- One of four uprights in the tower frame of a robot. This part serves both front corners.
- Heights from the tower's floor, on which it stands: two 3 mm shelves with undersides at 268 and 794 mm, their openings cut to suit; a top plate whose underside crosses the post's axis at 919.5 mm and falls 7.3° toward the front.
- The side cover is held by M4 screws that run fore and aft through the post, 7.9 mm outboard of its axis, at 306 and 861 mm.
- The cover's inner face is 23 mm outboard of the axis.
- A jolt on the raised mast gives each post 59 N sideways between the shelves, and about 260 N along its length.
- Peroxide vapour; 400 a year.

Square tube gives flat faces for the shelf welds and for the cover's screws. I take 25 × 25 × 2 mm in aluminium 6061-T6, sawn and drilled, then powder coated with the frame.

The longest free bay is 523 mm, between the shelves. Held at both ends, the post sees 59 N × 0.26 m = 15 N m. Its section of 1,308 mm³ makes that 12 MPa, which leaves ample room for metal softened by welding. The 12.5 mm half width also stays well clear of the side cover.

The upper end is sawn at 7.3°, so that the top plate lies flat on it and the weld has no gap to fill.

The screw holes are 4.5 mm and go through front and rear walls. Each height has one on both sides of the axis, though a post uses only the outboard one. That makes left and right posts the same piece.

The part in CadQuery (millimetres):

```python
"""Front post."""

import math
import cadquery as cq

WALL = 3  # formed and hot-bent ABS
BOND = 0.1  # glue line
BLOCK = (30, 20, 10)  # tapped block that is bonded behind a cover
SLOT_ROOF = 266
TOWER = (-290, 279, 170, 62)
SKIN = 4
DECK_Z = 1220.5
DECK_TILT = 7.3
DECK_FLOOR = 12.8
DECK_RATE = math.tan(math.radians(DECK_TILT))
FRAME_T = 3
UPPER_Z = SLOT_ROOF
PLATE_T = 5
FLOOR_Z = UPPER_Z + PLATE_T
FLOOR_TOP = FLOOR_Z + FRAME_T
POST, POST_WALL, POST_XS, POST_Y = 25, 2, (-195, 185), 143
DECK_STAND = 10
TOP_PLATE = DECK_FLOOR - WALL - BOND - DECK_STAND  # its upper face, square to the deck
SKIN_BOLTS = [(k * (TOWER[2] - SKIN - BOND - BLOCK[0] / 2), z) for k in (-1, 1) for z in (580, 1135)]  # through each post, from the front or the rear


def deck_at(x):
    return DECK_Z - DECK_RATE * x


x = POST_XS[1]

length = deck_at(x) + (TOP_PLATE - FRAME_T) / math.cos(math.radians(DECK_TILT)) - FLOOR_TOP

tube = (
    cq.Workplane("XY")
    .rect(POST, POST)
    .extrude(length + 5)
    .edges("|Z")
    .fillet(2)
    .faces("<Z")
    .workplane()
    .rect(POST - 2 * POST_WALL, POST - 2 * POST_WALL)
    .cutThruAll()
)

bolt_holes = (
    cq.Workplane("YZ")
    .pushPoints([(y - math.copysign(POST_Y, y), z - FLOOR_TOP) for y, z in SKIN_BOLTS])
    .circle(4.5 / 2)
    .extrude(POST, both=True)
)

# the top end is cut to the tilt of the deck
tilt = math.radians(DECK_TILT)
deck_plane = cq.Plane(
    origin=(0, 0, length),
    xDir=(math.cos(tilt), 0, -math.sin(tilt)),
    normal=(math.sin(tilt), 0, math.cos(tilt)),
)
above_deck = cq.Workplane(deck_plane).rect(2 * POST, 2 * POST).extrude(POST)

result = tube.cut(bolt_holes).cut(above_deck)
```
